This white trim line decorates the blue chest of an exhibit robot and leads the eye up to its neck. It lies on a raised chest panel, symmetrical about the middle. With heights from the table and depths from the spine's axis, the panel's level sections are squarish ovals (exponent 3.2): half width 134 mm, front −90 and back 89 at height 160; 136, −92 and 90 at 200; 135, −90 and 88 at 250. Above that it closes as a barrel about a cross axis, up to 333 mm, while its half width shrinks by 52 mm. The neck, 93 mm across and centred 2 mm behind the axis, rises through the top. The front shell ends at a seam 16 mm behind the axis. There is no load but handling, and 12 are made a year.

The panel curves in two directions, so a strip bent from stock would have to be forced onto it. Printed in PA12, the rib carries the panel's own surface on its underside, less 0.1 mm for the bond, and needs no forming.

Its centre line is a U. It crosses the chest at 178 mm, rises to about 54 mm on each side and runs over the shoulders. There its inner edges pass the neck with about 2.7 mm to spare. The ends stop 0.2 mm short of the seam, so the back shell comes off without touching the rib.

The section is 10 mm wide and stands 5 mm above the panel. It is solid, as there is too little thickness to hollow out. White paint goes on before bonding, which saves masking the blue chest.

CAD program (CadQuery, mm):

```python
"""Inner rib."""

import math
import cadquery as cq

GLUE = 0.1  # bond line
SEAM = 0.2  # gap where covers meet
FAR = 400  # reach of a cutting body
TORSO_FULL = 3.2
YOKE = ((0, 118, -72, 80), (85, 124, -81, 83), (160, 134, -90, 89), (200, 136, -92, 90), (250, 135, -90, 88))  # the raised panel under the rib: (height, half width, front, back)
YOKE_TOP, YOKE_TAPER = 333, 52
INNER_RIB = ((54, 345), (53, 300), (50, 272), (44, 235), (36, 207), (23, 185), (0, 178))
RIB_W, RIB_H = 10, 5
TORSO_SEAM = 16


def girth(z, half, front, back, full):
    """A level outline, half wide to each side; full = 2 is an ellipse, more is squarer."""
    middle, edges = (front + back) / 2, []
    for way, deep in ((1, back - middle), (-1, front - middle)):
        turns = [math.pi * k / 400 for k in range(401)]
        fine = [cq.Vector(half * math.copysign(abs(math.cos(t)) ** (2 / full), math.cos(t)), middle + deep * round(math.sin(t), 12) ** (2 / full), z) for t in turns]
        run = [0]
        for a, b in zip(fine, fine[1:]):
            run.append(run[-1] + (b - a).Length)
        points = [fine[0]]
        for k in range(1, 14):
            i = next(i for i, s in enumerate(run) if s > run[-1] * k / 14) - 1
            points.append(fine[i] + (fine[i + 1] - fine[i]) * ((run[-1] * k / 14 - run[i]) / (run[i + 1] - run[i])))
        ways = [cq.Vector(0, way * end * run[-1] / 14, 0) for end in (1, -1)]
        edges.append(cq.Edge.makeSpline([*points, fine[-1]], tangents=ways, parameters=list(range(15)), scale=False))
    return cq.Wire.assembleEdges(edges)


def evenly(rows, count):
    """Rows at even steps, on curves that pass through the given ones without overshoot."""
    steps = [math.hypot(b[0] - a[0], max(abs(v - u) for u, v in zip(a[1:], b[1:]))) for a, b in zip(rows, rows[1:])]
    rates = [[(v - u) / h for u, v in zip(a, b)] for a, b, h in zip(rows, rows[1:], steps)]
    slopes = [rates[0], *([2 * p * q / (p + q) if p * q > 0 else 0 for p, q in zip(a, b)] for a, b in zip(rates, rates[1:])), rates[-1]]
    out = []
    for i in range(count):
        s, k = i * sum(steps) / (count - 1), 0
        while k < len(steps) - 1 and s > steps[k]:
            s, k = s - steps[k], k + 1
        t, h = s / steps[k], steps[k]
        out.append([(1 + 2 * t) * (1 - t) ** 2 * a + t * (1 - t) ** 2 * h * p + t * t * (3 - 2 * t) * b + t * t * (t - 1) * h * q for a, b, p, q in zip(rows[k], rows[k + 1], slopes[k], slopes[k + 1])])
    return out


def trunk(rows, top, taper, grow=0):
    """A chest that closes as a barrel about X at the top, grown outward by grow."""
    rows = [(z - (z == 0) * (grow != 0), half + grow, front - grow, back + grow) for z, half, front, back in rows]
    z, half, front, back = rows[-1]
    middle, deep = (front + back) / 2, (back - front) / 2
    for angle in (15, 30, 45, 60, 72, 82):
        c, s = math.cos(math.radians(angle)), math.sin(math.radians(angle))
        rows.append((z + (top + grow - z) * s, half - taper * (1 - c), middle - deep * c, middle + deep * c))
    return cq.Solid.makeLoft([girth(*row, TORSO_FULL) for row in evenly(rows, 22)])


def rib_area(line, grow, ys=(-FAR, FAR)):
    """The prism along Y of all that lies inside a rib's centre line, grown outward by grow."""
    curve = cq.Edge.makeSpline([cq.Vector(-x, z) for x, z in line[:-1]] + [cq.Vector(x, z) for x, z in line[::-1]])
    outline = cq.Workplane("XZ", origin=(0, ys[1], 0))
    for span in range(7):
        spots = [(5 * span + k) / 35 for k in range(6)]
        points = [curve.positionAt(k) for k in spots]
        ways = [curve.tangentAt(k) for k in spots]
        outline = outline.spline(
            [(p.x + w.y * grow, p.y - w.x * grow) for p, w in zip(points, ways)],
            tangents=[(ways[0].x, ways[0].y), (ways[-1].x, ways[-1].y)],
        )
    return outline.close().extrude(ys[1] - ys[0])


def yoke(grow=0):
    return cq.Workplane(obj=trunk(YOKE, YOKE_TOP, YOKE_TAPER, grow))


result = (
    rib_area(INNER_RIB, RIB_W / 2, (-FAR, TORSO_SEAM - SEAM))
    .cut(rib_area(INNER_RIB, -RIB_W / 2))
    .intersect(yoke(RIB_H))
    .cut(yoke(GLUE))
)
```
